Please design the last gear of a toy's wheel drive. It turns the axle and also carries the axle's inner end in its bearing.

Datum: the gear's inner face, z = 0, outward positive. The axle is 4 mm across with two flats 3 mm apart, and the flats run from its end at z = −3 to z = 6. The bearing is a 6.8 mm hole in an ABS wall from z = −1.9 to −0.5. The driving pinion is acetal and has 12 teeth, module 0.5, 20°, profile shift +0.3, and runs 12 mm from the axle from z = 0 to 6.7. A larger wheel on the same shaft starts at 6.7. The case leaves 10.6 mm of radius.

The ratio is 3:1. Normal torque is up to 85 N·mm, but a child forcing the wheel makes it 300 N·mm. It's greased, indoors, and pressed on at the bench. 100,000 a year.

The ratio asks for 36 teeth, and the 12 mm centres ask for a shift of −0.3. That gives 18.7 mm over the tips, inside the case. Acetal runs well against the ABS bearing. Against the pinion, which is acetal too, it wears faster than against another plastic, but the grease and the light normal load make that acceptable in a toy. Moulding gives teeth, journal and bore in one shot.

The forced wheel sets the face width. 300 N·mm at the tips is 32 N. On a root 0.82 mm thick and a tooth 1.12 mm high, a 6 mm face sees about 53 MPa. A 3 mm face would see over 100 and fail. At 6 mm, the gear still clears the next wheel by 0.7 mm.

The hub is a 6.6 mm journal, 3 mm long, with 0.2 mm of play in its bearing. A raised ring, 0.3 mm high, takes the thrust. The bore is 0.06 mm tight on the axle, with a lead-in. Between hub and rim the web is thinned to 1.4 mm, which limits sink and gives the gate a place off the running faces.

The part in CadQuery (millimetres):

```python
"""Output gear."""

from math import acos, cos, pi, radians, sin, tan
import cadquery as cq

WEB = 1.4
LEAD_IN = 0.3
PLAY = 0.2  # of a running fit between moulded pieces
GRIP = 0.06  # interference of the gears that the factory presses on
AXLE_D = 4
AXLE_FLATS = 3
MODULE = 0.5
PRESSURE_ANGLE = 20
WHEEL_TEETH = 36
SHIFT = 0.3
BACKLASH = 0.1
OUTPUT_FACE = 6  # the last stage bears a wheel that is forced round against its motor
THRUST = 0.3
GEAR_RECESS = (4.4, 7)  # from radius, to radius
JOURNAL = (6.6, 3)  # the output gear's hub: across, long


def flatted(grip=0):
    """The axle's section with its two flats; a seat is smaller by its grip."""
    return cq.Sketch().circle((AXLE_D - grip) / 2).rect(AXLE_D, AXLE_FLATS - grip, mode="i")


def bore_mouth(z):
    """Selects the edges in which a keyed bore ends at that height."""
    reach = AXLE_D / 2 + PLAY
    return cq.selectors.BoxSelector((-reach, -reach, z - GRIP), (reach, reach, z + GRIP), boundingbox=True)


def teeth(count, shift):
    """An involute gear's outline, with a tooth on +x."""
    angle, r = radians(PRESSURE_ANGLE), MODULE * count / 2
    base, root, tip = r * cos(angle), r - MODULE * (1.25 - shift), r + MODULE * (1 + shift)
    thickness = MODULE * (pi / 2 + 2 * shift * tan(angle)) - BACKLASH / 2

    def point(radius, tooth, side):
        pressure = acos(min(base / radius, 1))
        half = thickness / (2 * r) + tan(angle) - angle - tan(pressure) + pressure
        turn = 2 * pi * tooth / count + side * half
        return radius * cos(turn), radius * sin(turn)

    middle = (base + tip) / 2
    outline = cq.Workplane("XY").moveTo(*point(root, 0, -1))
    for k in range(count):
        if k > 0:
            outline = outline.lineTo(*point(root, k, -1))
        outline = (
            outline.lineTo(*point(base, k, -1))
            .threePointArc(point(middle, k, -1), point(tip, k, -1))
            .lineTo(*point(tip, k, 1))
            .threePointArc(point(middle, k, 1), point(base, k, 1))
            .lineTo(*point(root, k, 1))
        )
    return outline.close()


def gear_wheel(face):
    """The large wheel from z = 0, with its web thinned from both faces."""
    (inner, outer), deep = GEAR_RECESS, (face - WEB) / 2
    recess = cq.Workplane("XY").circle(outer).circle(inner).extrude(deep)
    return (
        teeth(WHEEL_TEETH, -SHIFT)
        .extrude(face)
        .cut(recess)
        .cut(recess.translate((0, 0, face - deep)))
    )


journal = cq.Workplane("XY").circle(JOURNAL[0] / 2).extrude(-JOURNAL[1])
collar = cq.Workplane("XY").circle(GEAR_RECESS[0] - THRUST).extrude(-THRUST)
bore = (
    cq.Workplane("XY", origin=(0, 0, -JOURNAL[1]))
    .placeSketch(flatted(GRIP))
    .extrude(OUTPUT_FACE + JOURNAL[1])
)

result = (
    gear_wheel(OUTPUT_FACE)
    .union(journal)
    .union(collar)
    .cut(bore)
    .edges(bore_mouth(OUTPUT_FACE))
    .chamfer(LEAD_IN)
)
```
